- Output rod of a linear actuator with a 63.5 mm stroke: it carries thrust to the load and must not turn.
- Datum: the actuator's mounting face, forward positive.
- Rear end: an M4 tapped collar whose front face moves from -1.57 to 61.93. A second stud fills the last 6 mm of its 14 mm thread.
- A plastic guide from 61.9 to 68.8 is moulded to suit the rod, within a 12 mm bore.
- The housing ends at 69.1. The load screws on by M4, against a shoulder that must stay clear of the housing when the rod is drawn in. The tip may then reach 90 at most.
- Thrust 337 N, push and pull; torque 0.3 N m; no side load.
- Greased, indoors, handled by customers.
- Build quantity: 10,000 a year.

Six round ridges share the torque: 0.3 N m at the flanks' lever of 2.35 mm is about 21 N on each, low enough for a plastic guide. They measure 6.35 mm over the crests and 4.7 at the roots. Ridges and flutes run into each other as tangent arcs, so no sharp edge cuts the guide.

The splined length is 71.5 mm. Drawn in, its front shoulder then stands at 69.9 mm, 0.8 mm clear of the housing, and the tip at 77.4.

Both ends have the same M4 stud, 7.5 mm long, so the rod fits either way round. In the collar the two studs need 13.5 of the 14 mm. A 3.1 mm neck lets each shoulder seat. It is the weakest section: 337 N over 7.5 mm² is 45 MPa. The rear neck may also take the whole torque from the collar: 0.3 N m on a 3.1 mm round is 51 MPa of shear. Together they equal a pull of about 100 MPa, under half of the 240 MPa or so at which 303 yields.

Stainless 303 resists rust in customers' hands and cuts cleanly. The studs are turned and threaded, the ridges hobbed in one holding, and the crests ground.

The model, in OpenSCAD:

```openscad
// Spline rod. Alike at both ends: one stud takes the load, the other is screwed into the stop collar with thread locker.
//
// Z runs forward from the tip of the rear stud, which stands 9.07 mm behind the mounting face when the rod is drawn in.

$fn = 96;

SPLINE_D = 6.35;
SPLINE_ROOT_D = 4.7;
RIDGES = 6;
FLUTE_R = 1;
FLUTE_CENTRE = SPLINE_ROOT_D / 2 + FLUTE_R;
FLUTE_BELOW = SPLINE_D / 2 - FLUTE_CENTRE * cos(180 / RIDGES);
FLUTE_ASIDE = FLUTE_CENTRE * sin(180 / RIDGES);
RIDGE_R = (pow(FLUTE_BELOW, 2) + pow(FLUTE_ASIDE, 2) - pow(FLUTE_R, 2)) / (2 * (FLUTE_R + FLUTE_BELOW));  // tangent to the flutes
RIDGE_CENTRE = SPLINE_D / 2 - RIDGE_R;
SPLINE = 71.5;
SPLINE_EDGE = 0.5;
TIP_D = 4;
TIP = 7.5;
TIP_NECK_D = 3.1;
TIP_NECK = 1.1;
ARC_STEPS = 24;

function polar(r, angle) = [r * cos(angle), r * sin(angle)];

// (radius, distance from the end) of an M4 stud with its neck.
function stud_profile(length) =
    let (tip = TIP_D / 2, neck = TIP_NECK_D / 2)
    [[neck, 0], [tip, tip - neck], [tip, length - TIP_NECK], [neck, length - TIP_NECK], [neck, length]];

// Six round ridges with round flutes between them; a flute lies on +X.
module spline_section() {
    half = 180 / RIDGES;
    // angle at which the line from a flute's centre to a ridge's leans from the radius
    lean = atan2(RIDGE_CENTRE * sin(half), FLUTE_CENTRE - RIDGE_CENTRE * cos(half));

    polygon([
        for (k = [0 : RIDGES - 1])
            let (angle = 2 * half * k)
            each [
                for (i = [0 : ARC_STEPS])
                    polar(FLUTE_CENTRE, angle)
                        + polar(FLUTE_R, angle + 180 + lean * (1 - 2 * i / ARC_STEPS)),
                for (i = [1 : ARC_STEPS - 1])
                    polar(RIDGE_CENTRE, angle + half)
                        + polar(RIDGE_R, angle + half + (half + lean) * (2 * i / ARC_STEPS - 1))
            ]
    ]);
}

// (radius, distance from the end) of each end of the rod: an M4 stud, its neck, and the spline's chamfer.
function rod_end_profile() =
    let (r = SPLINE_D / 2)
    concat(stud_profile(TIP), [[r - SPLINE_EDGE, TIP], [r + SPLINE_EDGE, TIP + 2 * SPLINE_EDGE]]);

length = SPLINE + 2 * TIP;
end = rod_end_profile();

intersection() {
    linear_extrude(length)
        spline_section();
    rotate_extrude()
        polygon(concat(
            [[0, 0]],
            end,
            [for (i = [len(end) - 1 : -1 : 0]) [end[i][0], length - end[i][1]]],
            [[0, length]]
        ));
}
```
